Disposable tips are pressed on the end of a robot pipette with 20 N and stripped off with 15 N, about a hundred times a run. You design the piece that they sit on. It must be airtight, stand cleaning agents, and unscrew by hand once the stripping sleeve is off.

Going down from the barrel's end face:
- The barrel has an M5 thread, 7.5 mm deep. Inside, a piston comes down to 8 mm above the face.
- A PTFE washer, 5.1 x 7.5 x 0.5 mm, seals against the face.
- A fitted tip's mouth is 11 mm below the face. Its socket narrows from 4.9 to 4.2 mm over 7 mm.
- The stripping sleeve surrounds you with an 8.2 mm bore down to 6 mm, then a 5.3 mm eye down to 10 mm. It moves 5 mm further down.

Volume: 150 a year.

Everything here is round, so the nozzle is turned from 303 stainless bar, which machines freely and resists cleaning agents; it is then passivated.

The tip's mouth and socket put the end 18 mm below the barrel. The cone grows from 4.2 to 5 mm over 8 mm, the same taper as the socket, and its end is chamfered to find the tip. Above it, a 5 mm shank clears the sleeve's eye by 0.15 mm a side.

A 7.6 mm collar, knurled for the fingers, presses the washer and clears the sleeve by 0.3 mm. A plain 5 mm land, 0.3 mm long, centres the washer so that it cannot rub. Then come a thread relief of 3.9 mm and the M5 thread, ending 6.5 mm up and 1.5 mm short of the piston.

The air bore is 2 mm under the thread, which leaves 0.95 mm of wall at the relief. From the tip's end it is 2.5 mm for 15 mm, so no drill goes deeper than about six diameters.

CAD program (CadQuery, mm):

```python
"""Nozzle. Its collar is knurled for the fingers; the knurl is not drawn.

z is the height above the bench; the barrel's end face lies at z = 224.
"""

import cadquery as cq

NOZZLE_Z = 206
BARREL_Z0 = 224
NOZZLE_IN = 6.5
CONE_TIP, CONE_D, CONE_L, NOZZLE_COLLAR, NOZZLE_STUB, NOZZLE_BORE, WASHER_T = 4.2, 5, 8, 7.6, 5, 2, 0.5
WASHER_LAND = 0.3
NOZZLE_RELIEF = 1.3
NOZZLE_MOUTH = (2.5, 15)  # the wider part of its bore: diameter and depth


def drilled(z, d, depth):
    """A blind hole that ends in the drill's point."""
    return turned([(0, z), (d, z), (d, z + depth), (0, z + depth + 0.3 * d)])


def turned(profile):
    """Revolves a closed outline of (diameter, z) about z."""
    return (
        cq.Workplane("XZ")
        .polyline([(d / 2, z) for d, z in profile])
        .close()
        .revolve(360, (0, 0, 0), (0, 1, 0))
    )


NOZZLE_SEAT = BARREL_Z0 - WASHER_T
RELIEF_Z = (NOZZLE_SEAT + WASHER_LAND, NOZZLE_SEAT + WASHER_LAND + NOZZLE_RELIEF)
NOZZLE_OUTSIDE = [(CONE_TIP - 0.7, NOZZLE_Z), (CONE_TIP + (CONE_D - CONE_TIP) * 0.5 / CONE_L, NOZZLE_Z + 0.5), (CONE_D, NOZZLE_Z + CONE_L), (CONE_D, NOZZLE_SEAT - 4), (NOZZLE_COLLAR, NOZZLE_SEAT - 4), (NOZZLE_COLLAR, NOZZLE_SEAT),
                  (NOZZLE_STUB, NOZZLE_SEAT), (NOZZLE_STUB, RELIEF_Z[0]), (NOZZLE_STUB - 1.1, RELIEF_Z[0]), (NOZZLE_STUB - 1.1, RELIEF_Z[1]), (NOZZLE_STUB, RELIEF_Z[1]), (NOZZLE_STUB, NOZZLE_SEAT + NOZZLE_IN), (NOZZLE_STUB - 1, BARREL_Z0 + NOZZLE_IN)]

nozzle = turned([(NOZZLE_BORE, NOZZLE_Z), *NOZZLE_OUTSIDE, (NOZZLE_BORE, NOZZLE_OUTSIDE[-1][1])])
nozzle = nozzle.cut(drilled(NOZZLE_Z, *NOZZLE_MOUTH))

result = nozzle
```
